We need the runner that a 16 kg hexacopter lands on, one under each side. Take the runner's middle as datum. Two legs, each 15 mm square, stand on its top face 32 mm either side of that point. Steel angles tie them down with 4 mm blind rivets at 9.5 and 54.5 mm either side of the middle.

A landing at 1 m/s sends up to 1.6 kN down a leg. On rough ground one tip may take the whole weight with some shock: 310 N upward. The aircraft's centre of mass is 380 mm above the floor, and it must not tip forwards or back on a 15° slope. It lands on wet concrete and grit. Make 40 a year.

Standing on a 15° slope needs 380 × tan 15° = 102 mm of runner each way. I make it 340 mm long, 170 mm each way, which holds to 24° and leaves room for a load that is off centre.

Square 6063-T6 tube, 15 × 15 × 1.5 mm, matches the legs' width, so their side walls stand over the runner's own. With 310 N at a tip, the bending moment at the outer rivet hole is 310 × 115.5 = 35,800 N mm. The drilled section has about 270 mm³, so the stress is 133 MPa, below the tube's yield of at least 170.

The tube is sawn square, drilled and powder coated. The four 4.2 mm holes go through the top wall only, which leaves the face on the ground whole. The open ends accept stock plugs for this tube.

The part in CadQuery (millimetres):

```python
"""Skid."""

import cadquery as cq

RIVET_HOLE = 4.2
SQUARE, SQUARE_WALL, SQUARE_CORNER = 15, 1.5, 0.8
SKID_LENGTH = 340
UPRIGHT_X = 32
BRACKET_HOLE = 15

HALF = SQUARE / 2
FOOT_RIVETS = [x + side * (HALF + BRACKET_HOLE) for x in (-UPRIGHT_X, UPRIGHT_X) for side in (-1, 1)]

bore = cq.Workplane("XY").box(SKID_LENGTH, SQUARE - 2 * SQUARE_WALL, SQUARE - 2 * SQUARE_WALL)
rivets = (
    cq.Workplane("XY")
    .pushPoints([(x, 0) for x in FOOT_RIVETS])
    .circle(RIVET_HOLE / 2)
    .extrude(SQUARE)
)

result = (
    cq.Workplane("XY")
    .box(SKID_LENGTH, SQUARE, SQUARE)
    .edges("|X")
    .fillet(SQUARE_CORNER)
    .cut(bore)
    .cut(rivets)
)
```
